In a servo's reduction train this gear turns freely on a fixed 1.5 mm pin at about 1,700 rpm, greased, taking its drive from a brass pinion and passing on up to 0.024 N m in a stall. With z = 0 set 0.05 mm above the thrust pad it runs on (3.5 mm across), the pinion has 8 teeth, module 0.3, shift +0.15, at 9.15 mm, with its teeth from z −0.15 to 1.85; the driven wheel has 48 teeth, module 0.3, shift −0.3, at 9.0 mm, from z 1.6 to 3.6. All teeth have a 25 degree pressure angle, the next gear on the pin begins at z 4.1, and a fixed post leaves a radius of 8.45 mm. Yearly need: 50,000.

Speed is high here and load low. The small teeth carry the most, 0.024 N m / 1.8 mm = 13 N in a stall, an estimated 37 MPa at their roots. Plain acetal should bear that, to be tested, and it slides well on brass and steel without glass to wear them.

The two centre distances give 53 and 12 teeth. The wheel is 16.4 mm across and clears the post by about 0.25 mm. It is only 1.1 mm thick, which leaves 0.5 mm to the driven wheel above. The small teeth run on up to z 4.05, 0.05 mm short of the next gear, and that long hub keeps the gear upright on its pin.

The bore is 1.54 mm, 0.04 mm over the pin, formed by a ground core pin and held in a band of 0.065 mm. Both sets of teeth lie in one mould half, so they share an axis. The gate sits in a pocket 0.3 mm deep, outside the thrust pad, so its stub touches nothing.

CAD program (CadQuery, mm):

```python
"""First gear."""

from math import acos, cos, degrees, radians, sin, tan
import cadquery as cq

LEAD_IN = 0.3
THRUST = 0.05
STAGES = [(0.3, 8, 53, 0.15, 25), (0.3, 12, 48, 0.3, 25), (0.45, 9, 31, 0.2, 25), (0.55, 11, 29, 0.2, 25)]
BACKLASH = [0.09, 0.05, 0.04, 0.04]  # taken off each wheel's teeth
ROOT_BLEND = 0.48  # height of the round between the teeth, in modules
FACES = [1.1, 2, 3.6, 5.1]  # face width of each wheel
WHEEL_GAP = 0.5  # between wheels that overlap
PIN_D = 1.5
GEAR_PLAY = 0.04
GEAR_BORE = PIN_D + GEAR_PLAY
GEAR1_Z = 21.9
GEAR2_Z = GEAR1_Z + FACES[0] + WHEEL_GAP
GEAR3_Z = GEAR2_Z + FACES[1] + WHEEL_GAP
GATE_POCKET = (2, 0.3)
GEAR1_GATE_R = 3


def teeth(module, count, shift, angle, thinning, first, z):
    """Involute spur teeth with round roots; the first tooth stands at that angle."""
    alpha = radians(angle)
    pitch = module * count / 2
    base, tip, depth = pitch * cos(alpha), pitch + module * (1 + shift), pitch - module * (1 - shift)
    root = depth - module / 4
    involute = lambda a: degrees(tan(a) - a)
    at_pitch = 90 / count + degrees((2 * shift * module * tan(alpha) - thinning) / (2 * pitch))
    half = lambda r: at_pitch + involute(alpha) - involute(acos(base / r))
    polar = lambda r, a: (r * cos(radians(a)), r * sin(radians(a)))
    foot = root + ROOT_BLEND * module
    lean = degrees(acos(base / foot))
    radii = [foot + (tip - foot) * (k / 4) ** 1.5 for k in range(5)]
    step = 360 / count
    outline = cq.Workplane("XY", origin=(0, 0, z))
    for a in (first + k * step for k in range(count)):
        # the root runs into both flanks without a corner
        left, right = a + half(foot), a + step - half(foot)
        outline = (
            outline.spline([polar(r, a - half(r)) for r in radii])
            .threePointArc(polar(tip, a), polar(tip, a + half(tip)))
            .spline([polar(r, a + half(r)) for r in reversed(radii)])
            .spline(
                [polar(foot, left), polar(root, a + step / 2), polar(foot, right)],
                tangents=[polar(-1, left - lean), polar(1, right + lean)],
            )
        )
    return outline.close()


def pinion_teeth(stage, z):
    module, count, _, shift, angle = STAGES[stage]
    return teeth(module, count, shift, angle, 0, 180, z)


def wheel_teeth(stage, z):
    module, _, count, shift, angle = STAGES[stage]
    return teeth(module, count, -shift, angle, BACKLASH[stage], 180 / count, z)


high = GEAR3_Z - THRUST - GEAR1_Z
wheel = wheel_teeth(0, 0).extrude(FACES[0])
pinion = pinion_teeth(1, FACES[0]).extrude(high - FACES[0])
gate = (
    cq.Workplane("XY")
    .pushPoints([(GEAR1_GATE_R, 0)])
    .circle(GATE_POCKET[0] / 2)
    .extrude(GATE_POCKET[1], taper=30)
)
bore = cq.Workplane("XY").circle(GEAR_BORE / 2).extrude(high)

result = (
    wheel.union(pinion)
    .cut(bore)
    .edges(cq.selectors.NearestToPointSelector((0, 0, 0)))
    .chamfer(LEAD_IN)
    .cut(gate)
)
```
